The elbow of a small robot arm joins upper arm and forearm. Origin: on the elbow pivot (Y, to the left) at mid-width; X forward, Z up; mm.

- It turns between fork faces at y = ±44.
- Left: reducer, 80 across, with a 60 spigot ending at y = 17.5 and twelve M3 on a 54 circle; then a 16 x 5 bearing.
- Right: 78 x 10 bearing from y = -39. The harness enters through it.
- Front: the forearm's hollow reducer, axis at z = 50, 80 spigot seated at x = 50, eight M3 on a 74 circle. Behind it a cap, 46 then 40 across, reaches x = 38.5.
- Motor, 34 square, parallel to X at y = -53, z = 74, x from -50.5 to 22.5; belt at x = 34.
- Two 16 mm stop pads, at most 6.9 kN each: one faces down at (64, -27, 6), one back at (-54, -27, 35).
- Covers close motor and back.
- For zeroing the joints, 4 mm jig pins enter from the left at (-32.7, 43, 45.4) and from the front at (73, 47.5, 50).
- 1,500 yearly.

Two crossing reducers, a motor and a harness share one housing, so it is a box with deep seats. I cast it in A356 in a steel die, with a sand core for the inside, and leave walls of about 5 to 7 mm. Only beside the forearm's reducer is the wall thinner: the 80 seat leaves 3 mm on the right. That wall only centres the reducer, whose screws hold in the 10 mm wall behind it.

The motor is too far out to enclose. An open bay on the right, with its floor at y = -30, takes the motor's bracket, and a window lets the belt through. The seats for the forearm's reducer and its cap are all bored from the front, so they share one axis. The pivot's seats are bored from left and right.

A cast rib inside keeps the harness off the belt pulley. The stop pads sit on milled seats under the front and on the back face. There 6.9 kN on a 16 mm pad presses with about 35 MPa, which heat-treated A356 carries. The back has a cast opening for threading the harness.

CAD program (build123d, mm):

```python
"""Elbow."""

import math
from collections import namedtuple
from build123d import *

UPPER_ARM = 230
ELBOW_OFFSET = 50
CENTRE = (0, 0)
J4_AT = (0, ELBOW_OFFSET)
ORIGIN, ORIGIN_PIN = {"J1": 0, "J2": 0, "J3": 60, "J4": 45, "J5": 0}, 4
DRAFT = 1.5
STOCK = 1.5  # on cast faces that are machined
LEAD = 0.4  # lead-in of seats and spigots
TIGHT = 0.01
COVER_WALL = 2
PITCH = {3: 0.5, 4: 0.7, 5: 0.8, 6: 1, 8: 1.25}
CLEAR = {3: 3.4, 4: 4.5, 5: 5.5, 6: 6.6, 8: 9}


def polar(r, angle, at=CENTRE):
    return at[0] + r * math.cos(math.radians(angle)), at[1] + r * math.sin(math.radians(angle))


def ring(pcd, count, start=0, at=CENTRE):
    return [polar(pcd / 2, start + 360 * k / count, at) for k in range(count)]


def shifted(points, at, turn=0):
    """Points or outline nodes, turned about their origin and moved to at."""
    c, s = polar(1, turn)
    return [(at[0] + u * c - v * s, at[1] + u * s + v * c, *rest) for u, v, *rest in points]


Reducer = namedtuple("Reducer", "od ring ring_pcd ring_count ring_screw spline length spline_pcd spline_count spline_screw flex pilot shaft")
SIZE_25 = Reducer(110, 23, 102, 6, 5, 85, 34, 77, 8, 4, 64, 62.4, 40)
SIZE_17 = Reducer(80, 19, 74, 12, 3, 60, 26.5, 54, 12, 3, 44, 40, 10)
HOLLOW_17 = SIZE_17._replace(ring_count=8, spline_count=8, pilot=42.4, shaft=25)
J1_OUTPUT_HOLES = [polar(SIZE_25.ring_pcd / 2, a) for a in (0, 70, 110, 180, 250, 290)]
J4_OUTPUT_HOLES = [polar(HOLLOW_17.spline_pcd / 2, side + a) for side in (0, 180) for a in (-45, -22.5, 22.5, 45)]
BELT_PITCH = 3
Stage = namedtuple("Stage", "motor driven teeth width")
STAGES = {"J1": Stage(30, 60, 120, 6), "J2": Stage(20, 40, 92, 6), "J3": Stage(20, 20, 85, 6),
          "J4": Stage(30, 40, 74, 4), "J5": Stage(18, 24, 100, 4), "J6": Stage(18, 24, 74, 4)}


def pitch_radius(teeth):
    return teeth * BELT_PITCH / (2 * math.pi)


def centres(stage):
    """The distance at which the belt is taut."""
    r1, r2, c = pitch_radius(stage.driven), pitch_radius(stage.motor), 100
    for _ in range(6):
        a = math.asin((r1 - r2) / c)
        c = (stage.teeth * BELT_PITCH - math.pi * (r1 + r2) - 2 * a * (r1 - r2)) / (2 * math.cos(a))
    return c


Bearing = namedtuple("Bearing", "bore od width")
B688 = Bearing(8, 16, 5)
B6812 = Bearing(60, 78, 10)
INNER_WALL = 6
INNER_BEARING = 10
SUPPORT_Y = -39
ELBOW_EARTH = (14, 10)
ELBOW_SADDLE = (-6, -17)
FORK = 44
J3_R = 46
JIG_LUG = (-51, 253)
ELBOW_HALF, ELBOW_TOP, ELBOW_FRONT, ELBOW_BACK, ELBOW_UNDER = 43, 96.5, 73, -54, 4
ELBOW_SEAM = -30
STEP_X = 39.5
STEP_Z = 52
BACK_COVER_LOW = 30
SIDE_COVER_SCREWS, BACK_COVER_SCREWS = [(60, -35), (-46, -35)], [(6, 87), (6, 39)]
ELBOW_FITTING_HOLES = [(60, -25), (60, 11)]
J4_FACE = 50
J4_WALL = 40
J4_BELT = 34
J4_MOTOR_AT = polar(centres(STAGES["J4"]), 156, J4_AT)
J4_BRACKET_AT, J4_BRACKET_HOLES = (0, J4_MOTOR_AT[1]), [(-11, 8), (8, -8)]
J4_BRACKET_SCREWS = shifted(J4_BRACKET_HOLES, J4_BRACKET_AT)
J4_CAP_D = 46
J4_CAP_PILOT = 40
J4_CAP_STEP = 44
J4_GUARD = (19.5, J4_WALL + 2, 24, 28)  # a rib that keeps the harness off the J4 pulley and belt
J3_PAD_Y = -27
J3_PAD_Z = 6
J3_FOLD_PAD, J3_BACK_PAD = (64, J3_PAD_Y), (J3_PAD_Y, 35)
J3_ORIGIN_AT, = shifted([(JIG_LUG[0], JIG_LUG[1] - UPPER_ARM)], CENTRE, ORIGIN["J3"] - 90)
J4_ORIGIN_R = 47.5


def point(axis, level, at):
    return Vector({"X": (level, at[0], at[1]), "Y": (at[0], level, at[1]), "Z": (at[0], at[1], level)}[axis[-1]])


def sign(way):
    return -1 if way[0] == "-" else 1


def spot(way, level, at=CENTRE, turn=0):
    """A place whose z points along way, turned from u toward v."""
    return Location(Plane(point(way, level, at), point(way, 0, polar(1, turn)), point(way, sign(way), CENTRE)))


def box(u0, u1, v0, v1, r=0):
    (u0, u1), (v0, v1) = sorted((u0, u1)), sorted((v0, v1))
    return [(u0 + r, v0 + r, r), (u1 - r, v0 + r, r), (u1 - r, v1 - r, r), (u0 + r, v1 - r, r)]


def panel(du, dv, r=0, at=CENTRE):
    return shifted(box(-du / 2, du / 2, -dv / 2, dv / 2, r), at)


def disc(d, at=CENTRE):
    return [(*at, d / 2)]


def arcs(nodes, grow=0):
    """Start, middle and end of the arc at each node, and its radius, with the outline grown all round."""
    normals = [math.degrees(math.atan2(b[1] - a[1], b[0] - a[0]) - math.acos((a[2] - b[2]) / math.dist(a[:2], b[:2])))
               for a, b in zip(nodes, nodes[1:] + nodes[:1])]
    found = []
    for (u, v, r), a, b in zip(nodes, normals[-1:] + normals[:-1], normals):
        sweep = (b - a) % 360 if r > 0 else -((a - b) % 360) if r < 0 else (b - a + 180) % 360 - 180
        if r * (r + grow) > 0:
            found.append((*(polar(r + grow, a + sweep * k / 2, (u, v)) for k in range(3)), r + grow))
        else:
            found.append((*[polar((r + grow) / math.cos(math.radians(sweep / 2)), a + sweep / 2, (u, v))] * 3, 0))
    return found


def wire(nodes, axis="Z", level=0, grow=0):
    if len(nodes) == 1:
        return Wire.make_circle(nodes[0][2] + grow, Plane(spot(axis[-1], level, nodes[0], 100)))
    edges, bends = [], arcs(nodes, grow)
    for (*three, r), following in zip(bends, bends[1:] + bends[:1]):
        if r:
            edges.append(Edge.make_three_point_arc(*(point(axis, level, p) for p in three)))
        edges.append(Edge.make_line(point(axis, level, three[2]), point(axis, level, following[0])))
    return Wire(edges)


def sketch(nodes, axis="Z", level=0, grow=0):
    return Face(wire(nodes, axis, level, grow))


def prism(nodes, axis, start, end, grow=0):
    return Solid.extrude(sketch(nodes, axis, start, grow), point(axis, end - start, CENTRE))


def lofted(nodes, axis, *sections):
    """A body through sections (level, grow) of one outline."""
    return Solid.make_loft([wire(nodes, axis, level, grow) for level, grow in sections], ruled=True)


def drafted(nodes, axis, start, end, parting=0, grow=0, draft=DRAFT):
    """A body that has its outline at the parting and falls away from it."""
    levels = [start, parting, end] if min(start, end) < parting < max(start, end) else [start, end]
    return lofted(nodes, axis, *((level, grow - abs(level - parting) * math.tan(math.radians(draft))) for level in levels))


def softened(body, radius, *ways):
    """The body with the edges of its outermost faces rounded."""
    for way in ways:
        body = body.fillet(radius, body.faces().sort_by(Axis((0, 0, 0), point(way, sign(way), CENTRE)))[-1].edges())
    return body


def spun(profile, place=Location()):
    """A body of revolution through points (r, z)."""
    return Solid.revolve(Face(Wire.make_polygon([(-0.6 * r, 0.8 * r, z) for r, z in profile])), 360, Axis.Z).moved(place)


Cut = namedtuple("Cut", "kind name way top floor shape d fit through", defaults=(None, 0, False, 0))


def face(name, way, level):
    return Cut("face", name, way, level + 8 * sign(way), level)


def pocket(name, way, top, floor, nodes):
    return Cut("pocket", name, way, top, floor, nodes)


def bore(name, way, top, floor, at, d, fit=False):
    return Cut("bore", name, way, top, floor, [at], d, fit)


def seat(name, way, top, floor, at, d):
    """A fine-bored seat, IT7, with a lead-in."""
    return bore(name, way, top, floor, at, d, True)


def drilled(name, way, top, floor, points, d):
    return Cut("drill", name, way, top, floor, points, d)


def sunk(name, way, top, floor, points, d):
    return Cut("sink", name, way, top, floor, points, d)


def reamed(name, way, top, floor, points, d):
    return Cut("ream", name, way, top, floor, points, d)


def tapped(name, way, top, depth, points, d):
    return Cut("tap", name, way, top, top - depth * sign(way), points, d)


def pilot_hole(cut):
    """Diameter and extra depth of the drill that goes before a tap or reamer."""
    return (round(cut.d - PITCH[cut.d] + 0.01, 1), 3 * PITCH[cut.d]) if cut.kind == "tap" else (round(cut.d - 0.2, 1), 1)


def removed(cut):
    """The bodies that a feature takes away."""
    depth, r, everything = abs(cut.top - cut.floor), cut.d / 2, panel(900, 900)
    if cut.kind in ("face", "pocket"):
        return [prism(cut.shape or everything, cut.way, cut.top, cut.floor)]
    if cut.kind == "boss" and cut.fit:
        r = cut.shape[0][2]
        return [spun([(r - LEAD, 0), (r, -LEAD), (r, -depth), (300, -depth), (300, 0)], spot(cut.way, cut.top, cut.shape[0]))]
    if cut.kind == "boss":
        return [prism(everything, cut.way, cut.top, cut.floor).cut(prism(cut.shape, cut.way, cut.top, cut.floor))]
    if cut.kind == "track":
        centre_line = Wire([Edge.make_three_point_arc(*(point(cut.way, cut.floor, at) for at in cut.shape))])
        return [Solid.extrude(Face(centre_line.offset_2d(r)), (0, 0, depth))]
    profile = [(r + LEAD, 0), (r, -LEAD), (r, -depth)] if cut.fit else [(r + depth * (cut.kind == "funnel"), 0), (r, -depth)]
    if cut.kind in ("tap", "ream"):
        d, more = pilot_hole(cut)
        profile += [(d / 2, -depth), (d / 2, -depth - more)]
    tip = profile[-1][0] * math.tan(math.radians(20)) * (cut.kind in ("tap", "ream", "drill"))
    return [spun([(0, 0), *profile, (0, profile[-1][1] - tip)], spot(cut.way, cut.top, at)) for at in cut.shape]


def machine(cuts):
    """Cuts the features from the part that is being built."""
    for cut in cuts:
        add(removed(cut), mode=Mode.SUBTRACT, clean=cut is cuts[-1])


def ring_holes(size, at=CENTRE, clock=0):
    return J1_OUTPUT_HOLES if size is SIZE_25 else ring(size.ring_pcd, size.ring_count, 180 / size.ring_count + clock, at)


def spline_holes(size, at=CENTRE):
    return J4_OUTPUT_HOLES if size is HOLLOW_17 else ring(size.spline_pcd, size.spline_count, 180 / size.spline_count, at)


def joint_cuts(size, at, left, right, anchors):
    """Seats for a reducer on the left and a support bearing on the right."""
    floor, bearing = FORK - size.ring - 1, SUPPORT_Y + B6812.width
    return [
        bore("room for the reducer", "+Y", left, floor, at, size.od + 1.5),
        seat("reducer seat", "+Y", floor, FORK - size.length, at, size.spline),
        seat("input bearing seat", "+Y", FORK - size.length, INNER_BEARING, at, B688.od - TIGHT),
        sunk("relief for the inner ring", "+Y", INNER_BEARING, INNER_BEARING - 1, [at], 13),
        drilled("reducer screws", "+Y", FORK - size.length, INNER_WALL - 2, spline_holes(size, at), CLEAR[3]),
        seat("support bearing seat", "-Y", right, bearing, at, B6812.od - 2 * TIGHT),
        bore("cable mouth", "-Y", bearing, bearing + 6, at, 72),
        bore("face for the screw heads", "-Y", INNER_WALL - 3, INNER_WALL, at, size.spline_pcd + 7),
        tapped("harness anchor screws", "-Y", INNER_WALL, 5.8, anchors, 3),
    ]


ELBOW_SIDE = [(*CENTRE, J3_R + 1), (J3_R + 4.5, ELBOW_UNDER - 3, -3), (ELBOW_FRONT + 3, ELBOW_UNDER, 0), (ELBOW_FRONT + 3, ELBOW_TOP, 0),
              (ELBOW_BACK - 3, ELBOW_TOP, 0), (ELBOW_BACK + 7, BACK_COVER_LOW, 10)]
SIDE_COVER_SEAT = ELBOW_TOP - COVER_WALL - 0.3


def elbow_body():
    lug = SIDE_COVER_SCREWS[1]
    with BuildPart() as body:
        add(softened(drafted(ELBOW_SIDE, "Y", -ELBOW_HALF, ELBOW_HALF, ELBOW_SEAM, draft=1.1), 2, "+Y", "-Y"))
        add(drafted(box(-80, STEP_X, STEP_Z, 120, 4), "Y", -ELBOW_HALF - 1, ELBOW_SEAM, -ELBOW_HALF - 1), mode=Mode.SUBTRACT)  # bay of the J4 motor
        add(drafted(box(lug[0] - 4, lug[0] + 4, 86, ELBOW_TOP - 0.5, 1), "Y", ELBOW_SEAM + 1, lug[1] - 3.5, ELBOW_SEAM + 1))
        add(drafted(panel(41, 37, 3, polar(2, 0, J4_BRACKET_AT)), "Y", ELBOW_SEAM + 1, ELBOW_SEAM - 1, ELBOW_SEAM + 1))  # stock under the motor bracket
        add(spun([(0, 52), (36, 52), (42.5, 57), (42.5, ELBOW_FRONT + 0.3), (38, ELBOW_FRONT + 1.3), (0, ELBOW_FRONT + 1.3)], spot("+X", 0, (2.5, ELBOW_OFFSET))))  # swell over the J4 reducer
        add(softened(drafted(panel(13, 14, 3, (ELBOW_FRONT - 7.5, ELBOW_OFFSET)), "Y", 40, 51, 40), 1, "+Y"))  # lug for the origin pin
        add(drafted(disc(SIZE_17.od - 2), "Y", ELBOW_HALF + 1, FORK - SIZE_17.ring + 1, ELBOW_HALF + 1, draft=3), mode=Mode.SUBTRACT)
        add(drafted(disc(SIZE_17.spline - 2), "Y", 30, FORK - SIZE_17.length + STOCK, 30, draft=3), mode=Mode.SUBTRACT)
    return body.part


def elbow_core():
    wall, inside = J4_WALL, ELBOW_SEAM + 6
    room = [(*CENTRE, J3_R - 6), (wall - 5, ELBOW_TOP - 11, 5), (ELBOW_BACK + 11, ELBOW_TOP - 11, 5), (ELBOW_BACK + 16, BACK_COVER_LOW, 10)]
    with BuildPart() as core:
        add(softened(prism(room, "Y", inside, ELBOW_HALF - 5), 3, "+Y", "-Y"))
        add(prism(disc(SIZE_17.spline + 8), "Y", INNER_WALL - STOCK, ELBOW_HALF), mode=Mode.SUBTRACT)
        add(prism(disc(SIZE_17.od + 10), "Y", FORK - SIZE_17.ring - 6, ELBOW_HALF), mode=Mode.SUBTRACT)
        add(prism(disc(69), "Y", -ELBOW_HALF - 25, -10))
        add(prism(disc(12, J3_ORIGIN_AT), "Y", ELBOW_HALF - 11, ELBOW_HALF), mode=Mode.SUBTRACT)
        add(prism(box(*J4_GUARD, 1.8), "Y", inside - 1, INNER_WALL + 5), mode=Mode.SUBTRACT)
        add(prism(box(-14, 31, 46, 81, 6), "X", ELBOW_BACK - 25, ELBOW_BACK + 12))
        add(prism(box(-36, -15, 38, 60, 3), "X", J4_BELT - 4.2, J4_BELT + 3.5))  # way for the belt
        add(spun([(0, wall - 2), (17.5, wall - 2), (17.5, J4_FACE + STOCK), (38, J4_FACE + STOCK), (38, ELBOW_FRONT + 25), (0, ELBOW_FRONT + 25)], spot("+X", 0, J4_AT)))
    return core.part


ELBOW_CUTS = [
    *joint_cuts(SIZE_17, CENTRE, ELBOW_HALF, -ELBOW_HALF, [ELBOW_SADDLE, ELBOW_EARTH]),
    reamed("J3 origin pin", "+Y", ELBOW_HALF, ELBOW_HALF - 6, [J3_ORIGIN_AT], ORIGIN_PIN),
    pocket("motor bracket seat", "-Y", ELBOW_SEAM - 2, ELBOW_SEAM, panel(48, 41, 4.5, polar(2, 0, J4_BRACKET_AT))),
    pocket("belt window", "-Y", -ELBOW_HALF, ELBOW_SEAM + 9, box(J4_BELT - 6, J4_BELT + 4.5, 45, 86, 4.5)),
    pocket("plug window", "-Y", ELBOW_SEAM, ELBOW_SEAM + 9, box(-47.5, -26, 60, 85.5, 4.5)),
    tapped("motor bracket screws", "-Y", ELBOW_SEAM, 7.5, J4_BRACKET_SCREWS, 3),
    face("front", "+X", ELBOW_FRONT),
    seat("J4 reducer seat", "+X", ELBOW_FRONT, J4_FACE, J4_AT, HOLLOW_17.od),
    seat("cap seat", "+X", J4_FACE, J4_CAP_STEP, J4_AT, J4_CAP_D),
    seat("pulley passage and O-ring seat", "+X", J4_CAP_STEP, J4_WALL - 2, J4_AT, J4_CAP_PILOT),
    reamed("J4 origin pin", "+X", ELBOW_FRONT, ELBOW_FRONT - 15, [polar(J4_ORIGIN_R, 0, J4_AT)], ORIGIN_PIN),
    tapped("J4 reducer screws", "+X", J4_FACE, 7, ring_holes(HOLLOW_17, J4_AT), 3),
    face("back", "-X", ELBOW_BACK),
    tapped("back cover screws", "-X", ELBOW_BACK, 7.5, BACK_COVER_SCREWS, 3),
    tapped("stop pad screw", "-X", ELBOW_BACK, 6, [J3_BACK_PAD], 3),
    pocket("rebate for the side cover", "+Z", ELBOW_TOP + 1, SIDE_COVER_SEAT, box(-65, 90, -55, ELBOW_SEAM, 8.5)),
    tapped("side cover screws", "+Z", SIDE_COVER_SEAT, 5, SIDE_COVER_SCREWS, 3),
    tapped("threads for fittings", "+Z", ELBOW_TOP, 4.5, ELBOW_FITTING_HOLES, 3),
    sunk("stop pad seat", "-Z", ELBOW_UNDER - 1, J3_PAD_Z, [J3_FOLD_PAD], 16.5),
    tapped("stop pad screw", "-Z", J3_PAD_Z, 6, [J3_FOLD_PAD], 3),
]
body = elbow_body()
core = elbow_core()
cuts = ELBOW_CUTS

with BuildPart() as casting:
    add(body)
    if core:
        add(core, mode=Mode.SUBTRACT)
    machine(cuts)

result = casting.part
```
